A quadcopter holds its height with a barometer on the underside of its circuit board, and the rotors' wash upsets the reading. I need something between the sensor and the vented cover below it that stops gusts but still lets the air pressure through.

A round collar on the cover stands directly under the sensor. It is 4.6 mm across outside and 2.6 mm inside, and the cover's floor closes it at the bottom; the vents lie elsewhere in that floor. With the cover screwed on, its top is about 2.25 mm from the sensor's face, and moulding and screw tolerances can shift that by a few tenths. The sensor lies within the collar's outline. The piece has to stay on the cover when someone opens it for repair, and it may press only lightly on the sensor. 100,000 a year.

Open-cell foam suits this: it slows a gust but passes a steady change in pressure. Closed-cell foam would seal the sensor off.

The pad is 3 mm thick when free. In a 2.25 mm gap it is squeezed by a quarter, so it still touches both sides if the gap opens by a few tenths, and soft foam presses only lightly.

It is 8 mm square, which covers the 4.6 mm collar with 1.7 mm to spare on each side, so it needn't be placed exactly. Glue on the collar's ring holds it to the cover. The collar is closed below, so air reaches the sensor through the pad's edges and the rim that overhangs the collar; these stay free of glue. A flat pad with 1 mm corner radii is die-cut from sheet, and it needs no tool beyond a simple blade.

The part in FreeCAD (millimetres):

```python
"""Barometer foam."""

import FreeCAD as App
import Part
from FreeCAD import Vector

FOAM_SIZE, PAD_R = (8, 8, 3), 1  # the foam is drawn free: the barometer squeezes it by a quarter


def tile(size, r=0):
    """A plate that stands on z = 0."""
    plate = Part.makeBox(size[0], size[1], size[2], Vector(-size[0] / 2, -size[1] / 2, 0))
    if not r:
        return plate
    corners = [e for e in plate.Edges if abs(e.CenterOfMass.z - size[2] / 2) < 1e-6]
    return plate.makeFillet(r, corners)


size = FOAM_SIZE
r = PAD_R

result = tile(size, r)
Part.show(result)
```
